Four motor speed controllers, each 38 x 8 x 22 mm and giving off an estimated 3.5 W at full throttle, must stand upright round a quadcopter's hub and lose their heat to the aluminium plate below. From the hub's axis and the plate's top, their inner faces are at 32.5 mm on the front, rear, left and right, and their lower edges 7 mm up, over air vents that start 34 mm out. On each side two nuts, 6.3 mm across, stand on the plate 30.4 mm out and 12.7 mm either side of the middle; the screw ends in them reach 5 mm up. Cables rise through a 44 mm hole in the plate. M3 posts at 27.5 mm on the four sides, the front one 4 mm off centre, clamp the piece down and carry a circuit board 31 mm up. Each controller is held by two 2.5 mm cable ties, 23 mm apart. Three are needed a year.

Heat and position are one task here, so a single sheet does both: a ring flat on the plate, with four backs bent up behind the controllers. It is 1 mm aluminium 5052-H32, cut by laser as a cross.

Each back is 30 mm wide and 22 mm high, and joins the ring by an 18 mm tab, which clears the nuts by 0.6 mm on either side. The ties pass on either side of the tab and under the back, where the screw ends leave 2 mm: enough for the band but not for a tie's head, so the heads go on top of the controllers, clear of the circuit board, which ends 33 mm out. For 3.5 W, conduction down back and tab costs about 20 K. The tabs stop short of the vents, so air rises past the controllers.

The ring is 58 mm across, with a 44 mm hole that matches the plate's. The backs end 29 mm up, which leaves 2 mm under the board. The post holes lie just over 1 mm from the bends, so they are drilled after bending to stay round. The offset front hole lets the tray fit one way only.

The part in OpenSCAD (millimetres):

```openscad
// Controller tray. A ring of aluminium sheet with four upright backs, which lead the controllers' heat into the plate below; each controller stands over a vent

$fn = 192;

SIDES = [0, 90, 180, 270];                      // the hub's open sides: front, right, rear, left
M3_CLEAR = 3.4;
PLATE_R = 1.5;
CABLE_WINDOW_D = 44;
ESC = [38, 8, 22];
ESC_AT = 36.5;
TRAY_T = 1;
TRAY_D = 58;
TRAY_TAB = 18;
TRAY_WING = 30;
TRAY_LIFT = 7;
TRAY_BACK = ESC_AT - ESC[1] / 2;
POST_AT = 27.5;
POST_KEY = 4;                                   // the front post stands aside, so that tray and circuit board fit one way only
POSTS = [[POST_KEY, -POST_AT], [POST_AT, 0], [0, POST_AT], [-POST_AT, 0]];
eps = 0.01;

function arc(centre, r, from, to, steps = 24) =
    [for (i = [0 : steps]) let (a = from + (to - from) * i / steps) centre + r * [cos(a), sin(a)]];

// Side view of a strip that is bent upright, with the inner radius given.
module strip(start, back, top, thickness, radius) {
    centre = [back - thickness - radius, thickness + radius];
    polygon(concat(
        [[start, 0]],
        arc(centre, radius + thickness, -90, 0),
        [[back, top], [back - thickness, top]],
        arc(centre, radius, 0, -90),
        [[start, thickness]]
    ));
}

module rounded_rectangle(size, r) {
    offset(r = r)
        square([size[0] - 2 * r, size[1] - 2 * r], center = true);
}

module back() {
    rotate([90, 0, 0])
        linear_extrude(TRAY_TAB, center = true)
            strip(CABLE_WINDOW_D / 2 + 1, TRAY_BACK, TRAY_LIFT + ESC[2], TRAY_T, TRAY_T);
    translate([TRAY_BACK - TRAY_T, 0, TRAY_LIFT + ESC[2] / 2])
        rotate([90, 0, 90])
            linear_extrude(TRAY_T)
                rounded_rectangle([TRAY_WING, ESC[2]], PLATE_R);
}

module tray() {
    difference() {
        union() {
            cylinder(d = TRAY_D, h = TRAY_T);
            for (side = SIDES)
                rotate([0, 0, side])
                    back();
        }
        translate([0, 0, -eps])
            cylinder(d = CABLE_WINDOW_D, h = TRAY_T + 2 * eps);
        for (p = POSTS)
            translate([p[0], p[1], -eps])
                cylinder(d = M3_CLEAR, h = TRAY_T + 2 * eps);
    }
}

tray();
```
